Four of these link a drone's plastic spray tank to pairs of posts under its hub. Datum: midway between a pair's axes. The posts stand 17.5 mm apart, 7.9 mm across flats, with M4 threads in their lower ends. The tank's M6 bolt enters from above, 25 mm to one side on the pair's centreline, with an 18 mm washer; the tank's 14 mm insert flange bears from below. Each link carries 120 N at full thrust. The bolt is 180 mm from the tank's centre, and the tank's polyethylene must be free to grow over 40 K. The place is wet with spray. Yearly quantity: 1200.

The load path is a short cantilever, 25 mm from bolt to posts, so a flat plate serves. It is laser-cut from 3.04 mm 6061-T6 and then countersunk.

The outline wraps the three holes: 6.5 mm radius round each post screw and 10 mm round the bolt, 1 mm more than the washer's. At the posts' line the moment is 120 N × 25 mm = 3.0 N m. Counting both 9 mm countersinks as full-depth holes leaves 12.5 mm of width and 156 MPa, under two thirds of yield.

Polyethylene grows about 180 mm × 0.00015 × 40 = 1.1 mm at the bolt. An 8.5 mm hole gives an M6 bolt 1.25 mm each way, so the tank has room to move once it overcomes the friction under the washer. The M4 heads sink flush into the underside, facing the tank.

The model, in CadQuery:

```python
"""Hanger shoe."""

import math

import cadquery as cq

CLEAR = {3: 3.4, 4: 4.5, 5: 5.3, 6: 6.6}  # clearance holes
POST_PITCH = 17.5
SHOE_T = 3.04
SHOE_REACH = 25
SHOE_RS = (6.5, 10)
SHOE_HOLE = 8.5
SINK_D = 9
BOTH = (-1, 1)

# direction from the circle centres to the upper tangent line
post_y = POST_PITCH / 2
angle = math.atan2(-post_y, SHOE_REACH) + math.acos(
    (SHOE_RS[0] - SHOE_RS[1]) / math.hypot(SHOE_REACH, post_y)
)
nx, ny = math.cos(angle), math.sin(angle)
post_tangent = (SHOE_RS[0] * nx, post_y + SHOE_RS[0] * ny)
nose_tangent = (SHOE_REACH + SHOE_RS[1] * nx, SHOE_RS[1] * ny)

shoe = (
    cq.Workplane("XY")
    .moveTo(-SHOE_RS[0], -post_y)
    .lineTo(-SHOE_RS[0], post_y)
    .threePointArc((0, post_y + SHOE_RS[0]), post_tangent)
    .lineTo(*nose_tangent)
    .threePointArc((SHOE_REACH + SHOE_RS[1], 0), (nose_tangent[0], -nose_tangent[1]))
    .lineTo(post_tangent[0], -post_tangent[1])
    .threePointArc((0, -post_y - SHOE_RS[0]), (-SHOE_RS[0], -post_y))
    .close()
    .moveTo(SHOE_REACH, 0)
    .circle(SHOE_HOLE / 2)
    .extrude(SHOE_T)
)

# screw holes, countersunk from below
shoe = (
    shoe.faces("<Z")
    .workplane(origin=(0, 0, 0))
    .pushPoints([(0, s * POST_PITCH / 2) for s in BOTH])
    .cskHole(CLEAR[4], SINK_D, 90)
)

result = shoe
```
